A block of pneumatic valves, 96 mm wide and 46 mm high, stands on an open deck where trainees handle metal blanks. It needs a shield on its front face against knocks. That face has two M4 threads, 76 mm apart about its centre line and 8 mm above the deck. Allow for a 100 N pull at the shield's top edge, and for hands that brush past it. Chips and coolant mist reach the place. Quantity: 150 a year.

A knock from the front should land on the shield and never on the valves, so it has to cover the whole face and a little more. At 104 x 54 mm it stands 4 mm out on each side and 8 mm above the block.

It is a flat plate of 5052 aluminium, laser-cut and left bare. Pushed from the front it rests against the block itself. A pull is the harder case: 100 N acts 46 mm above the screws, giving 4.6 N m. Across the 95 mm of metal left beside the holes, a thickness of 3.04 mm keeps that to 31 MPa.

The lower edge stands on the deck. Both upper corners are cut off by 11 mm, because a square corner at that height would catch hands and sleeves. The edges themselves would be sharp as the laser leaves them, and could cut a hand that brushes past. So after cutting, all outside edges are deburred and rounded by 0.5 mm.

CAD program (FreeCAD, mm):

```python
"""Front guard, drawn lying flat: y is the height above the deck, and the face at z = 0 goes against the valve block."""

import FreeCAD as App
import Part
from FreeCAD import Vector

CLEAR = {2: 2.4, 3: 3.4, 4: 4.5, 5: 5.5, 6: 6.6, 8: 9.0, 10: 11.0}
GUARD_T = 3.04
GUARD_EDGE = 0.5  # rounding of all outside edges, for hands that brush past
GUARD_SCREWS = (76, 40)
FRONT_GUARD, GUARD_CORNER = (104, 54, 0), 11  # width, height, offset


def outline(*corners):
    points = [Vector(x, y, 0) for x, y in corners]
    return Part.Face(Part.makePolygon(points + points[:1]))


size = FRONT_GUARD
span = GUARD_SCREWS[0]

(w, h, x), c = size, GUARD_CORNER
guard = outline((x - w / 2, 0), (x + w / 2, 0), (x + w / 2, h - c), (x + w / 2 - c, h), (x - w / 2 + c, h), (x - w / 2, h - c)).extrude(Vector(0, 0, GUARD_T))
guard = guard.makeFillet(GUARD_EDGE, guard.Edges)
for i in (-1, 1):
    guard = guard.cut(Part.makeCylinder(CLEAR[4] / 2, GUARD_T + 2, Vector(i * span / 2, 8, -1)))

result = guard
Part.show(result)
```
